An indoor delivery robot has a chassis plate with a deck 248 mm above it. Five identical supports hold the deck and everything over it.

- Positions from the robot's axis (x left, y back): (±135, ±95) and (0, -120) mm.
- The chassis is 6 mm thick and the deck 3 mm. Both have 6.6 mm holes at these places, for M6x16 screws from outside.
- A battery drawer slides out backward between the rear pair. It reaches x = ±125.5 mm.
- Load on each: up to 150 N along it, either way, and 10 N across it when the robot brakes.
- The deck must lie level without shims.
- 5,000 a year, indoors.

The load is small: 10 N across a support held at both ends bends it with 10 x 124 = 1,240 N mm, about 3 MPa in a 16 mm bar with an M6 hole. What sets the diameter is the thread and the drawer. Sixteen millimetres leaves 5 mm of wall round the M6 and a broad face on each plate, and clears the drawer by 1.5 mm.

I take 6061-T6 round bar, which is light and taps cleanly. Each piece is faced to 248 mm on the lathe, because equal lengths are what keep the deck level. Both ends get M6 threads 16 mm deep, with the core hole 4 mm deeper for the tap. The screws enter 10 mm through the chassis and 13 mm through the deck, so neither bottoms. A 0.5 mm chamfer removes the burr that would tilt the seat. Both ends are alike, so it can't be fitted upside down.

The model, in FreeCAD:

```python
"""Pillar."""

import FreeCAD as App
import Part
from FreeCAD import Vector

PILLAR_D = 16
PILLAR_L = 248
END_THREAD = 16                             # depth of the M6 thread in each end
CORE = {3: 2.5, 4: 3.3, 5: 4.2, 6: 5}       # tap drills


def blind_thread(point, out, d, depth):
    """The room of a blind tapped hole: the thread, and four pitches of core hole beyond it."""
    thread = Part.makeCylinder(d / 2, depth, point, -out)
    core = Part.makeCylinder(CORE[d] / 2, depth + 4 * round(d - CORE[d], 1), point, -out)
    return thread.fuse(core).removeSplitter()


d = PILLAR_D
length = PILLAR_L

p = Part.makeCylinder(d / 2, length)
p = p.makeChamfer(0.5, [e for e in p.Edges if isinstance(e.Curve, Part.Circle)])
p = p.cut(blind_thread(Vector(0, 0, 0), Vector(0, 0, -1), 6, END_THREAD))
p = p.cut(blind_thread(Vector(0, 0, length), Vector(0, 0, 1), 6, END_THREAD))

result = p
Part.show(result)
```
